One chain drives a seed drum in step with the trays passing below. The drum needs a chain wheel of 32 teeth for 08B-1 chain: 12.7 mm pitch, 8.51 mm rollers, 7.75 mm between inner plates.

The wheel sits flat on a hub flange of 70 mm diameter. The hub has a 39.9 mm pilot and three M6 threads, equally spaced on a 56 mm circle. The fitter closes the chain first and only then turns the drum to its exact phase, so the wheel must hold at any angle to the hub.

It runs at up to 43 rpm. Normal chain pull is about 50 N; a jam can bring 1,900 N, from the gearmotor's peak of 58 N m at the 30.5 mm radius of the driving sprocket. The housing is closed but damp. One per machine, 25 a year.

A stock sprocket would still need slots machined for phasing, so I cut the wheel whole. Laser cutting 6 mm C45 gives teeth, bore and slots in one pass, and zinc plating protects it. Six millimetres runs freely between plates 7.75 mm apart.

The pitch radius is 64.8 mm and the outside diameter 136 mm. A 40.2 mm bore centres the wheel on the pilot.

Three arc slots, 6.6 mm wide, let it turn 30 degrees on the hub. A tooth is only 11.25 degrees, so every phase can be reached.

Friction then carries the torque. A jam gives 1,900 N x 64.8 mm = 123 N m. Three M6 screws at 9 kN each, with friction of 0.15 at 28 mm radius, hold 113 N m. That is 10 N m short: the wheel would slip on its hub and the drum lose its phase. The screws must therefore be of class 10.9, on washers of 300 HV, and tightened to 13 kN each; they then hold 164 N m.

The model, in build123d:

```python
"""Drum wheel."""

import math
from build123d import *

LINK = 12.7
ROLLER_D = 8.51
DRUM_TEETH = 32
HUB_PILOT = 40
HUB_PCD = 56
WHEEL_T = 6
CUT = Mode.SUBTRACT


def holes(d, places):
    with Locations(*places):
        Circle(d / 2, mode=CUT)


def arc_slot(r, start, end, width):
    SlotArc(Edge.make_circle(r, start_angle=start, end_angle=end), width, mode=CUT)


def pitch_r(teeth):
    return LINK / 2 / math.sin(math.pi / teeth)


def tooth_gaps(teeth):
    """Cuts ISO 606 tooth gaps into the sketch; one points along +x."""
    seat, flank, r = 0.51 * ROLLER_D, 0.12 * ROLLER_D * (teeth + 2), pitch_r(teeth)
    half = 68 - 45 / teeth
    root, centre = Vector(r, 0) + Vector(polar(seat, 180 - half)), Vector(r, 0) + Vector(polar(seat + flank, 180 - half))
    side = [root, *(centre + Vector(polar(flank, -half + math.degrees(s / flank))) for s in (3, 6))]
    other = [Vector(p.X, -p.Y) for p in side]
    gap = Face(Wire([Edge.make_three_point_arc(root, (r - seat, 0), other[0]), Edge.make_three_point_arc(*other),
                     Edge.make_line(other[2], side[2]), Edge.make_three_point_arc(*side[::-1])]))
    with PolarLocations(0, teeth):
        add(gap, mode=CUT)


teeth = DRUM_TEETH

with BuildPart() as wheel:
    with BuildSketch():
        Circle(round(pitch_r(teeth) + 3))
        tooth_gaps(teeth)
        holes(HUB_PILOT + 0.2, [(0, 0)])
        for a in (0, 120, 240):
            arc_slot(HUB_PCD / 2, a - 15, a + 15, 6.6)
    extrude(amount=WHEEL_T)

result = wheel.part
```
